On the right ankle of a powered exoskeleton, strain-gauge and foot-sensor wires meet one signal cable. Design the housing that protects the joints and anchors the cable. "In" is the distance from the upright's centre toward the leg; heights are from the ankle axis.

- It is carried by a torque transducer whose face is 24.5 mm in, with M2 threads 12.8 mm ahead of and behind the axis, 6 mm below it.
- An 18 mm ring round the axis, with a 17.5 mm cap, must stay accessible. Beside it the transducer's upper edge lies 2.5 mm below the axis, and meets the ring in 2.5 mm fillets.
- The upright's face is 11 mm in. The housing swings past it through 80°.
- The 4.5 mm signal cable comes from above, 21 mm in. A clamp block 17.4 wide, 11.2 high and 6 thick holds it with four 2.2 mm tapping screws at ±5.2 mm, 25.2 and 30.4 mm up.
- A connector, 7 x 7 x 8 mm, faces the heel, centred 21 mm in and 13 mm up.
- Indoor use; 30 a year.

The housing has to stand above the transducer yet clear the upright as the foot turns. Its body lies between 27 and 15 mm in. Only a pad behind the clamp reaches 13.5, which leaves 2.5 mm to the upright and gives the clamp's screws 7.5 mm of nylon.

Two flat legs, 2.5 mm thick, reach down to the M2 screws. An 18.8 mm hole leaves the ring and its cap free. The cable lies in a half-round bed under the clamp, so a tug ends there and not at the splices. These sit just below, in a pocket open toward the upright. The connector is glued into a 7.2 mm square recess at the rear, and a 4 mm hole leads its wires to the pocket.

Pockets from several sides and only 30 pieces a year suit sintered PA12, which needs no mould. It is printed lying flat. Outer edges are rounded 0.6 mm.

The model, in build123d:

```python
"""Wiring cover right."""

import math
from build123d import *

LUG_IN = -14.5
CELL_T = 10  # the torque transducer
CELL_X = LUG_IN - CELL_T
RING_OUT = 18
COVER_SCREWS = [(-12.8, -6), (12.8, -6)]
COVER_X, EDGE_R = (CELL_X - 2.5, LUG_IN - 0.5), 0.6
COVER_OUTLINE = [(8.7, 33.5), (8.7, 22), (10.5, 9), (14, 5.5), (16.3, -1.5), (-16.3, -1.5), (-16, 4.5), (-18, 8), (-19.5, 17), (-19.5, 21.5), (-8.7, 21.5), (-8.7, 33.5)]
CLAMP_X = -21
CLAMP_BACK = -13.5
CLAMP_Z = (22.3, 33.5)
CLAMP_SCREWS = [(y, z) for y in (-5.2, 5.2) for z in (25.2, 30.4)]
SIGNAL_D = 4.5
SOCKET_Y, SOCKET_Z, SOCKET_W = (-19, -11), 13, 7


def side(x):
    """Sketch plane across the ankle axis: its coordinates are y and z."""
    return Plane.YZ.offset(x)


def block(xs, ys, zs, mode=Mode.ADD):
    with Locations((sum(xs) / 2, sum(ys) / 2, sum(zs) / 2)):
        Box(abs(xs[1] - xs[0]), abs(ys[1] - ys[0]), abs(zs[1] - zs[0]), mode=mode)


def along(at, way):
    """A place whose z points that way."""
    return Plane(at, z_dir=way).location


def rod(d, start, end, mode=Mode.ADD):
    run = Vector(end) - Vector(start)
    with Locations(along(Vector(start) + run / 2, run)):
        Cylinder(d / 2, run.length, mode=mode)


def bore(d, start, end):
    rod(d, start, end, Mode.SUBTRACT)


def outline(points):
    """A polygon, whichever way round its points run."""
    area = sum(a[0] * b[1] - b[0] * a[1] for a, b in zip(points, [*points[1:], points[0]]))
    return points if area > 0 else points[::-1]


def shape(points, mode=Mode.ADD):
    Polygon(*outline(list(points)), align=None, mode=mode)


def capsule(a, b, r):
    with Locations(((a[0] + b[0]) / 2, (a[1] + b[1]) / 2)):
        SlotCenterToCenter(math.dist(a, b), 2 * r, rotation=math.degrees(math.atan2(b[1] - a[1], b[0] - a[0])))


with BuildPart() as legs:  # they lie on the transducer's face
    with BuildSketch(side(COVER_X[0])):
        for y, z in COVER_SCREWS:
            capsule((y, z), (y, 0), 3.3)
    extrude(amount=CELL_X - COVER_X[0])
    fillet(legs.edges().group_by(Axis.X)[0], EDGE_R)
with BuildPart() as cover:
    with BuildSketch(side(COVER_X[0])) as profile:
        shape(COVER_OUTLINE)
        fillet([v for v in profile.vertices() if v.Y > 0], 1.5)
    extrude(amount=COVER_X[1] - COVER_X[0])
    fillet([e for e in cover.edges().group_by(Axis.X)[0] if e.center().Z > 0], EDGE_R)
    add(legs.part)
    bore(RING_OUT + 0.8, (COVER_X[0], 0, 0), (COVER_X[1], 0, 0))
    block((COVER_X[1], CLAMP_BACK), (-7.5, 7.5), (CLAMP_Z[0], CLAMP_Z[1] - 0.5))
    block((CELL_X, COVER_X[1]), (-11.5, 11.5), (-3, 1), Mode.SUBTRACT)
    block((COVER_X[0], CLAMP_X), (-10, 10), (CLAMP_Z[0] - 0.2, CLAMP_Z[1]), Mode.SUBTRACT)
    block((CELL_X, COVER_X[1]), (SOCKET_Y[1] + 1, 7.5), (11, 20), Mode.SUBTRACT)  # room for the splices
    block((CLAMP_X - SOCKET_W / 2 - 0.1, CLAMP_X + SOCKET_W / 2 + 0.1), (-21, SOCKET_Y[1]), (SOCKET_Z - SOCKET_W / 2 - 0.1, SOCKET_Z + SOCKET_W / 2 + 0.1), Mode.SUBTRACT)
    bore(4, (CLAMP_X, SOCKET_Y[1] - 1, SOCKET_Z + 0.5), (CLAMP_X, SOCKET_Y[1] + 2, SOCKET_Z + 0.5))
    bore(SIGNAL_D, (CLAMP_X, 0, 19), (CLAMP_X, 0, CLAMP_Z[1]))
    for y, z in COVER_SCREWS:
        bore(2.3, (COVER_X[0], y, z), (CELL_X, y, z))
    for y, z in CLAMP_SCREWS:
        bore(1.7, (CLAMP_X, y, z), (CLAMP_BACK, y, z))

result = cover.part
```
